A cantilevered aluminium rail carries a robot arm. Its rear end tries to lift off its support, and four upright M10 bolts hold it down. This part is what they pull on, inside the rail.

- It lies on the floor of a hollow in the rail, 36 mm wide; the floor is 13 mm thick.
- The bolts come up through 11 mm holes: the first 22 mm from the rail's rear end, then every 25 mm, all 15 mm from the hollow's outer wall. They stand 17 mm above the floor.
- The corner at the outer wall has a 3 mm bevel.
- A rubber plug for the leads closes the hollow from 1 to 9 mm in from the rail's rear end. It goes in after this part.
- Leads run through the hollow from 23 mm above the floor.
- It can only be put in from the rail's open end, and no wrench reaches it.
- Total pull: 15 kN.
- 80 a year.

Four loose nuts could not be held in there and would dig into the aluminium. One bar with four threads solves both: it slides in from the end, cannot turn, and spreads the load. The tightened bolts press harder than the 15 kN: an M10 of class 8.8, fully tightened, pulls some 28 kN. The bar's face of 100 x 20 mm, less the holes, then bears with 4 x 28,000 / 1,620 = 69 MPa, about two fifths of what makes the rail's 6063-T6 yield.

It is sawn from S355 flat bar, drilled and tapped in a jig, and zinc plated. Steel keeps the threads sound when the bolts are tightened again.

At 15 mm thick, each M10 has one and a half diameters of thread. The bolts stand out 2 mm above it, and the leads keep 8 mm of room over the bar. The length of 100 mm ends half a millimetre short of the plug.

The width of 20 mm keeps the bar off the hollow's bevel. A bar of 24 mm, centred on the bolts, ends just where the bevel begins, but the bolts have half a millimetre of play to each side, so an edge can climb the bevel and tilt the bar. Nor is 24 mm a stock width. Flat bar of 20 x 15 mm is, and stays 2 mm clear of the bevel; it bears with 69 MPa where the wider one has 55, which the rail still takes.

The model, in OpenSCAD:

```openscad
// Heel bar. The nut of the upright bolts.
//
// z = 0 lies on the hollow's floor; x = 0 is the bar's middle, 59.5 from the rail's rear end.
// HEEL_SCREWS count from a point 860 in front of that end.

$fn = 96;

HEEL_SCREWS = [for (k = [0:3]) -838 + 25 * k];
HEEL_BAR = [100, 20, 15];  // stock flat bar; its edge stays 2 clear of the hollow's bevel
HEEL_X = (HEEL_SCREWS[0] + HEEL_SCREWS[3]) / 2;
HEEL_THREAD = 10;  // M10, tapped through
eps = 0.01;

module heel_bar_holes() {
    for (x = HEEL_SCREWS)
        translate([x - HEEL_X, 0, -eps])
            cylinder(d = HEEL_THREAD, h = HEEL_BAR[2] + 2 * eps);
}

module bar() {
    difference() {
        translate([-HEEL_BAR[0] / 2, -HEEL_BAR[1] / 2, 0])
            cube(HEEL_BAR);
        heel_bar_holes();
    }
}

bar();
```
